The installer brings the supply cable into a heater's wiring box through this end wall. A breather sits beside it.

Positions are from the wall's middle line and the box's underside.

- The wall closes a folded U, 112 mm wide and 64.5 mm high outside, with 3.8 mm outside radii at the bottom. The U is 1.9 mm thick.
- Both fittings are M25 x 1.5 and need holes 0.2 to 0.5 mm oversize. Their washers are 32 mm in diameter; the inside locknuts measure 34 mm over corners.
- The cable is up to 15 mm thick and must run straight in beside a terminal row that reaches 21 mm from the middle line.
- An earth stud stands on the middle line at height 18 mm, with a 16 mm washer.
- IP66, in salt air; the joint to the U must be tight.
- 300 a year.

The cable sets the hole positions. Its edge must clear the terminals at 21 mm, so the centre has to be more than 21 + 7.5 = 28.5 mm out. I choose 32 mm, which leaves 3.5 mm. The locknut then reaches 49 mm, inside the U's inner face at 54.1 mm. The breather mirrors it on the other side.

Both holes are 25.4 mm, at height 28 mm. Their washers stay 12 mm above the underside and 9.5 mm clear of the earth stud's washer.

The wall itself is a flat plate, 112 x 64.5 mm, laser-cut from 1.9 mm 316L to match the U it is welded to. Its bottom corners have the U's 3.8 mm radius, so the seam follows the edge without gaps to fill. No folds are needed, because the weld to the U and the rim above stiffen it. It is tumbled before welding.

The model, in OpenSCAD:

```openscad
// Box front.

$fn = 96;

THICK = 1.9;
BOX_W = 112;
BOX_H = 64.5;
ENTRY_PLAY = 0.4;
// [_, along, z, thread]
SUPPLY_ENTRY = [0, 32, 28, 25];  // a 15 mm cable passes the terminals by 3.5
DRAIN_ENTRY = [0, -32, 28, 25];  // the breather
FRONT_ENTRIES = [SUPPLY_ENTRY, DRAIN_ENTRY];

module plate() {
    r = 2 * THICK;
    hull() {
        for (side = [-1, 1])
            translate([side * (BOX_W / 2 - r), r])
                circle(r);
        translate([-BOX_W / 2, r])
            square([BOX_W, BOX_H - r]);
    }
}

linear_extrude(THICK)
    difference() {
        plate();
        for (entry = FRONT_ENTRIES)
            translate([entry[1], entry[2]])
                circle(d = entry[3] + ENTRY_PLAY);
    }
```
